- A link in a walking robot's ankle: it passes a motor crank's push and pull down to the heel.
- It holds two spherical plain bearings, outer rings 30 in diameter and 7 wide, without play. Taking the lower centre as datum, the upper one lies 74 mm higher and 26 mm forward when the robot stands. Both lie in one upright plane.
- Force: up to 2.6 kN along the link, either way, at every hard step.
- The link leans sideways on its lower bearing, by up to 44 degrees away from the heel's lug. Beside and below the bearing the lug has a flat face, 16 mm from the bearing's middle plane, which the link mustn't touch.
- Indoor use, in the open beside the shin.
- 600 a year.

The bearing centres lie √(74² + 26²) = 78.4 mm apart, and the force runs straight between them. A flat bar with two eyes does that.

I make it 7 mm thick, the same as the bearing rings. The bores are 29.98, so the rings press in and have no play. The eyes are 36 outside, which leaves 3 mm of wall. Their two walls are the weakest section: 2,600 / (2 × 3 × 7) = 62 MPa, modest for 7075. The 14 mm shank carries 27 MPa.

The lean limits the eye. At 44 degrees its edge comes 18 × sin 44° + 3.5 × cos 44° = 15 mm toward the lug, against 16 available. An eye of 40 would touch.

The shank runs into the eyes with 12 mm radii, so that the reversing load meets no sharp corner. The whole outline and both bores are milled from plate in one clamping, which keeps the bores parallel and their distance true.

The part in CadQuery (millimetres):

```python
"""Short rod. Its origin is the lower bearing's centre; x runs along the link to the upper one, and z points away from the heel's lug."""

import math
import cadquery as cq

ANKLE_UNIT_Z = {"outer": 255, "inner": 164}
ROD_Z = 90
SHIN_Y = -26
SEATED = 0.02  # a hardened ring over its seat
EDGE = 0.4  # lead-in at a bore's mouth
ROD_T, ROD_EYE, ROD_SHANK = 7, 36, 14
SWIVEL = (8, 30, 7, 25, 24)  # spherical plain bearing 17 x 30 between two spacers for M8: bore, outside, ring's width, ball, width over the spacers
ROD_BORE = SWIVEL[1] - SEATED

length = math.hypot(ANKLE_UNIT_Z["inner"] - ROD_Z, SHIN_Y)
eyes = [(0, 0), (length, 0)]

shank = cq.Workplane("XY").box(length, ROD_SHANK, ROD_T).translate((length / 2, 0, 0))
part = cq.Workplane("XY").pushPoints(eyes).circle(ROD_EYE / 2).extrude(ROD_T / 2, both=True).union(shank)

# the four corners between the shank and the eyes
part = (
    part.edges("|Z")
    .edges(cq.selectors.BoxSelector((0, -ROD_SHANK, -ROD_T), (length, ROD_SHANK, ROD_T)))
    .fillet(12)
)

# the bearings' seats, with a lead-in at the upper mouth
part = part.faces(">Z").workplane(origin=(0, 0, 0)).pushPoints(eyes).hole(ROD_BORE)
part = (
    part.faces(">Z")
    .edges("%CIRCLE")
    .filter(lambda e: abs(e.radius() - ROD_BORE / 2) < 0.001)
    .chamfer(EDGE)
)

result = part
```
